- Holds a light sheet-metal fork above the lines of a gas injector. No load is set beyond the fork's own weight, a few tens of grams.
- Datum: centre of the injector cover's top face, z up.
- Foot: on the flat cover, around x = -64 to -45, y = -17.
- Fork: 24 mm wide and 1.5 mm thick. Its flat foot starts at z = 203 and its near face is at x = -64.25. It needs at least 10 mm of overlap.
- A water line passes beside it at about z = 175, with its surface at y = -25.8.
- Cover near 70 °C, room air above. Cover and fork are both 316L.
- 120 a year.

With so little to carry, a strip folded once is enough: 1.5 mm 316L, 16 mm wide, laser cut and bent on a press brake.

The short leg is a toe about 16 mm long that lies flat on the cover and gives the weld some length. The long leg rises to z = 214, which overlaps the fork's foot by 11 mm. Being narrower than the fork, the strip leaves 4 mm of fork on each side as a ledge for the weld.

Centred on y = -17, the strip's edge is at y = -25, so it clears the water line by 0.8 mm. That is close, and the strap has to be welded on upright.

It is slender for its height and will bend if someone pulls the injector up by it; it is no handle.

The model, in CadQuery:

```python
"""Strap.

The origin is not the brief's datum: the cover's top face is at z = 65 here,
and x = 0, y = 0 is the middle of the upright leg, which stands at
x = -63.5, y = -17 on the cover.
"""

import cadquery as cq

SHEET = 1.5
BLOCK_H = 46
BLOCK_Z = 11
COVER_T = 8
COVER_Z = BLOCK_Z + BLOCK_H
COVER_TOP = COVER_Z + COVER_T
STRAP_W = 16
STRAP_TOP = 279
STRAP_TOE = 15

x = SHEET / 2
z = COVER_TOP + SHEET

result = (
    cq.Workplane("XZ", origin=(0, STRAP_W / 2, 0))
    .polyline(
        [
            (STRAP_TOE, COVER_TOP),
            (-x, COVER_TOP),
            (-x, STRAP_TOP),
            (x, STRAP_TOP),
            (x, z),
            (STRAP_TOE, z),
        ]
    )
    .close()
    .extrude(STRAP_W)
    # the bend: inside radius SHEET, outside radius 2 * SHEET
    .edges(cq.selectors.NearestToPointSelector((x, 0, z)))
    .fillet(SHEET)
    .edges(cq.selectors.NearestToPointSelector((-x, 0, COVER_TOP)))
    .fillet(2 * SHEET)
)
```
